Where a gearmotor's 8 mm shaft leaves the dry box of a pool robot, this part carries the bought 8 x 16 x 7 mm lip seal and closes the opening through which the motor's screws are driven. From the joint face on the box, the opening is 38.1 mm wide to 3 mm deep, for a 35 x 2 mm O-ring, then about 35.3 mm wide; four screw heads on a 28 mm circle, 5.6 mm across, rise to 5.6 mm below the face, and a pinion turns 5.5 mm outside it. Four 2.9 mm screw holes lie on a 48 mm circle. It must hold 25 kPa in chlorinated water, and 40,000 are needed a year.

The seal is 7 mm long and the pinion leaves 5.5 mm, so most of the seal has to sink into the opening. Its pocket, 16 mm across, starts at the outer face, 3 mm above the joint, and ends 4 mm below it on a 2 mm floor. The pocket's wall is 21 mm across at the top and passes inside the ring of motor screw heads.

A separate ring, 35 mm across, centres the cap and backs the O-ring. It stops at 4.5 mm depth, 1.1 mm above the heads. Keeping ring and pocket apart leaves walls of about 2.5 mm; a solid plug would shrink unevenly and pull the seal's bore out of round.

The material is glass-filled polypropylene, stiff and almost free of water uptake, so the bore keeps its size. Water pushes the cap onto the box with about 28 N, so four small screws through short ears are enough to keep it in place.

The part in FreeCAD (millimetres):

```python
"""Seal cap. ."""

import FreeCAD as App
import Part
from FreeCAD import Vector
from math import radians, tan

DRAFT = 1
CLEAR = {2.9: 3.4, 3.5: 4, 4.2: 4.7}
CAP_PCD = 48
CAP_T = 3
SPIGOT_R = 17.5
SHAFT_D = 8
SEAL_D, SEAL_W = 16, 7  # DIN 3760, 8 x 16 x 7
DOWN = Vector(0, 0, -1)


def lean(height, angle=DRAFT):
    return abs(height) * tan(radians(angle))


def ring(shape, count):
    return [shape.rotated(Vector(0, 0, 0), Vector(0, 0, 1), k * 360 / count) for k in range(count)]


def turn(*points):
    """Revolves a profile of (radius, height)."""
    corners = [Vector(r, 0, z) for r, z in points]
    profile = Part.Face(Part.makePolygon(corners + corners[:1]))
    return profile.revolve(Vector(0, 0, 0), Vector(0, 0, 1), 360)


def ear(w, h, x):
    """A tab along x with a round outer end centred at x; its square inner end lies within the cap."""
    r = h / 2
    inner = x + r - w
    a, b = Vector(inner, -r, 0), Vector(x, -r, 0)
    c, d = Vector(x, r, 0), Vector(inner, r, 0)
    wire = Part.Wire([
        Part.makeLine(a, b),
        Part.Arc(b, Vector(x + r, 0, 0), c).toShape(),
        Part.makeLine(c, d),
        Part.makeLine(d, a),
    ])
    return Part.Face(wire).extrude(Vector(0, 0, CAP_T))


floor = CAP_T - SEAL_W

plate = Part.makeCylinder(44 / 2, CAP_T)
ears = ring(ear(12, 7.6, CAP_PCD / 2), 4)
spigot = turn((SPIGOT_R, 0), (SPIGOT_R, -3.8), (SPIGOT_R - 0.5, -4.5), (SPIGOT_R - 2.3, -4.5), (SPIGOT_R - 2.5, 0))
post_r = (SEAL_D + 5) / 2
post_h = 2 - floor
post = Part.makeCone(post_r, post_r - lean(post_h), post_h, Vector(0, 0, 0), DOWN)
cap = plate.multiFuse(ears + [spigot, post]).removeSplitter()

# Seal seat with a lead-in chamfer, shaft hole and screw holes
seat = Part.makeCylinder(SEAL_D / 2, SEAL_W + 1, Vector(0, 0, floor))
lead = Part.makeCone(SEAL_D / 2, SEAL_D / 2 + 0.5, 0.5, Vector(0, 0, CAP_T - 0.5))
shaft = Part.makeCylinder((SHAFT_D + 1.5) / 2, 4, Vector(0, 0, floor - 3))
screw = Part.makeCylinder(CLEAR[2.9] / 2, CAP_T + 2, Vector(CAP_PCD / 2, 0, -1))
for tool in [seat, lead, shaft] + ring(screw, 4):
    cap = cap.cut(tool)

result = cap.removeSplitter()
Part.show(result)
```
